A cable loom 12 mm thick leaves a drone's body through a hole in a sheet panel. Its plugs need a 26 mm hole to pass, so something must close the rest of that hole round the loom. Sizes are in mm from the loom's axis, x across and y up.

- Holds a rubber grommet made for a 16 mm hole in 1 mm sheet.
- The panel has M3 threads at (10, 25) and (10, −17). Half of the places are mirror images, with the threads at x = −10.
- The panel's flat is about 40 wide, from x = −20 to 20.
- Must come off with the loom still in it, so that the loom can be drawn out with its plugs on.
- Outdoors, with spray and dust; the load is only the pull of the loom.
- 400 needed a year.

The grommet's groove asks for 1 mm sheet, and nothing here needs more strength. The plate is laser cut from 5052-H32, tumbled and painted.

It measures 34 × 54. Across, that covers the 26 mm hole by 4 on each side and still lies within the 40 mm flat. Upward it is shifted by 4, because the upper screw stands farther out than the lower one. Both screws have 3.4 mm clearance holes.

Since the plate is flat and has no countersinks, it is turned over for the mirrored places, and one part serves all four. The grommet hole is closed all round, not slotted, so the plate stays on the loom: two screws out, and both come away together, while the plugs pass through the panel's larger hole.

Bare on the panel, the plate would not keep spray out: both screws stand on one side, so that its far edge, 27 from their line, can lift. It is therefore fitted on a thin bead of non-setting sealant, laid all round the panel's hole, 2 from its edge, which is the middle of the 4 mm lap. The bead stays soft, so that it follows the far edge and the plate can still be taken off; a fresh one is laid when the plate goes back.

CAD program (CadQuery, mm):

```python
"""Loom plate."""

import cadquery as cq

CLEAR = {2.5: 2.9, 3: 3.4, 4: 4.5, 5: 5.5, 6: 6.6, 12: 12.3}
PANEL_T = 1
LOOM_HOLE = 16
LOOM_PLATE, LOOM_PLATE_RISE, LOOM_SCREWS = (34, 54), 4, [(10, 25), (10, -17)]  # it laps the panel's hole by 4 or more, for a bead of sealant

plate = (
    cq.Workplane("XY")
    .moveTo(0, LOOM_PLATE_RISE)
    .rect(*LOOM_PLATE)
    .extrude(PANEL_T)
    .edges("|Z")
    .fillet(3)
    .faces(">Z")
    .workplane(origin=(0, 0, 0))
    .pushPoints([(0, 0)])
    .hole(LOOM_HOLE)
    .pushPoints(LOOM_SCREWS)
    .hole(CLEAR[3])
)

result = plate
```
